We need the plate that closes the underside of a spraying drone's body behind its tank. Datum: x aft from the tank's centre, y to the right from the midline.

- Two side rails lie on it, 25 mm wide, outer faces at y = ±151, ending at x = 199. M4 bolts at x = 97, 131 and 190 and a 6 mm pin at x = 175, all at y = ±144. The bolts at x = 97 and 131 also hold the rear legs' sockets against the plate's underside.
- Three arm clamps stand on it, at (235, 0) and (218.4, ±103.2), the first's tube fore and aft, the others' 20° aft of square. Each has a 10 mm spigot, 1.8 mm high, amid four M4 bolts, 60 mm apart along the tube and 50 across.
- A battery bay, holding a battery of 60 N, hangs from M4 screws at x = 132, 166 and 200, y = ±103. Its leads need a 30 mm grommet at (168, −45).

A spigot pushes with up to 2.4 kN in the plate's plane. Between the rails, keep x under 90 free for the tank. Lock sleeves begin 25 mm inboard of the arm joints at (242, ±168). Wet, outdoors; 1,500 a year.

The load lies mostly in the plane, so a flat sheet does the job. I choose 6061-T6, 2 mm thick, laser-cut and anodised against spray. At the worst spigot the edge of the hole bears 2,400 / (10 × 1.8) = 133 MPa, about half of what this alloy yields at.

The spigot holes are 10.2 mm and the bolt holes 4.5 mm, so the spigots meet the plate before the bolts do. The pin holes are a plain 6 mm, drilled, because a spring pin needs a true hole.

The front edge stands at x = 92, clear of the tank, with short tabs forward to x = 86 along the rails. Behind each side arm the edge is cut square to the arm, 32.5 mm inboard of the joint, so the sleeve has 7.5 mm to spare. The tail narrows to y = ±112, which still surrounds all the clamp bolts.

The model, in OpenSCAD:

```openscad
// Rear lower plate.

$fn = 96;

SIDE_HINGE_X = 242;
SIDE_HINGE_Y = 168;
SIDE_SWEEP = 20;
STUB_SHOULDER = 33;
RAIL_W = 25;
RAIL_HALF = 199;
RAIL_Y = 138.5;
PLATE_T = 2;
BODY_Y = RAIL_Y + RAIL_W / 2;
PLATE_END_X = 86;
TAIL_PLATE_X = 272;
WELL_X = 92;
APRON_W = 250;
CLAMP_SPAN = 50;
CLAMP_PITCH = 60;
SPIGOT_HOLE = 10.2;
SIDE_CLAMP = -69;
TAIL_CLAMP = 235;
RAIL_BOLT_Y = RAIL_Y + 5.5;  // off the rail's centre, which leaves a lane for cables inside the rail
RAIL_PIN_X = 175;
RAIL_PIN_D = 6;
M4_CLEAR = 4.5;
LEG_X = 114;
SOCKET_BOLT = 17;
RAIL_BOLTS = [LEG_X - SOCKET_BOLT, LEG_X + SOCKET_BOLT, 190];
BAY_X = 156;
BAY_HANGERS = [-24, 10, 44];
BAY_SCREW_Y = 103;
GROMMET_D = 30;
BAY_GROMMET = [168, -45];

function xy(c) = [c[0], c[1]];
function unit(v) = v / norm(v);

// The points of the arc of radius r that rounds corner p between its neighbours a and b.
function corner_arc(a, p, b, r) =
    let (
        u = unit(a - p),
        v = unit(b - p),
        half_angle = acos(u * v) / 2,
        centre = p + unit(u + v) * r / sin(half_angle),
        start = p + u * r / tan(half_angle) - centre,
        from = atan2(start[1], start[0]),
        turn = atan2(u[1] * v[0] - u[0] * v[1], -(u * v)),
        steps = ceil($fn * abs(turn) / 360)
    )
    [for (i = [0 : steps]) centre + r * [cos(from + turn * i / steps), sin(from + turn * i / steps)]];

// A face through corners [x, y, radius].
module outline(corners) {
    n = len(corners);
    polygon([
        for (k = [0 : n - 1])
            let (p = xy(corners[k]), r = corners[k][2])
            each r > 0
                ? corner_arc(xy(corners[(k + n - 1) % n]), p, xy(corners[(k + 1) % n]), r)
                : [p]
    ]);
}

// The corners of one side, followed by their mirror image across Y = 0.
function both_sides(half) = concat(
    half,
    [for (k = [len(half) - 1 : -1 : 0]) [half[k][0], -half[k][1], half[k][2]]]
);

// The corners of the plate's edge behind a side arm's sleeve, from the rail outward.
function arm_notch() =
    let (
        out = [sin(SIDE_SWEEP), cos(SIDE_SWEEP)],
        along = [-out[1], out[0]],
        edge = [SIDE_HINGE_X, SIDE_HINGE_Y] + out * (-STUB_SHOULDER + 0.5),
        rail = edge + along * ((RAIL_HALF - edge[0]) / along[0]),
        tip = edge - along * 32
    )
    [[RAIL_HALF, BODY_Y, 0], [rail[0], rail[1], 0], [tip[0], tip[1], 3]];

module plate_outline() {
    rail = APRON_W / 2 + 2;
    outline(both_sides(concat(
        [[WELL_X, rail, 0], [PLATE_END_X, rail, 0], [PLATE_END_X, BODY_Y, 3]],
        arm_notch(),
        [[TAIL_PLATE_X, 112, 8]]
    )));
}

// A clamp's spigot hole and its four bolts, with the arm along X.
module clamp_holes() {
    circle(d = SPIGOT_HOLE);
    for (x = [-1, 1], y = [-1, 1])
        translate([x * CLAMP_PITCH / 2, y * CLAMP_SPAN / 2])
            circle(d = M4_CLEAR);
}

module frame_holes() {
    translate([TAIL_CLAMP, 0])
        clamp_holes();
    for (side = [-1, 1]) {
        translate([SIDE_HINGE_X, side * SIDE_HINGE_Y])
            rotate(side * (90 - SIDE_SWEEP))
                translate([SIDE_CLAMP, 0])
                    clamp_holes();
        for (x = RAIL_BOLTS)
            translate([x, side * RAIL_BOLT_Y])
                circle(d = M4_CLEAR);
        translate([RAIL_PIN_X, side * RAIL_BOLT_Y])
            circle(d = RAIL_PIN_D);
    }
}

module hangers() {
    for (side = [-1, 1], x = BAY_HANGERS)
        translate([BAY_X + x, side * BAY_SCREW_Y])
            circle(d = M4_CLEAR);
}

module rear_lower_plate() {
    linear_extrude(PLATE_T)
        difference() {
            plate_outline();
            frame_holes();
            hangers();
            translate(BAY_GROMMET)
                circle(d = GROMMET_D);
        }
}

rear_lower_plate();
```
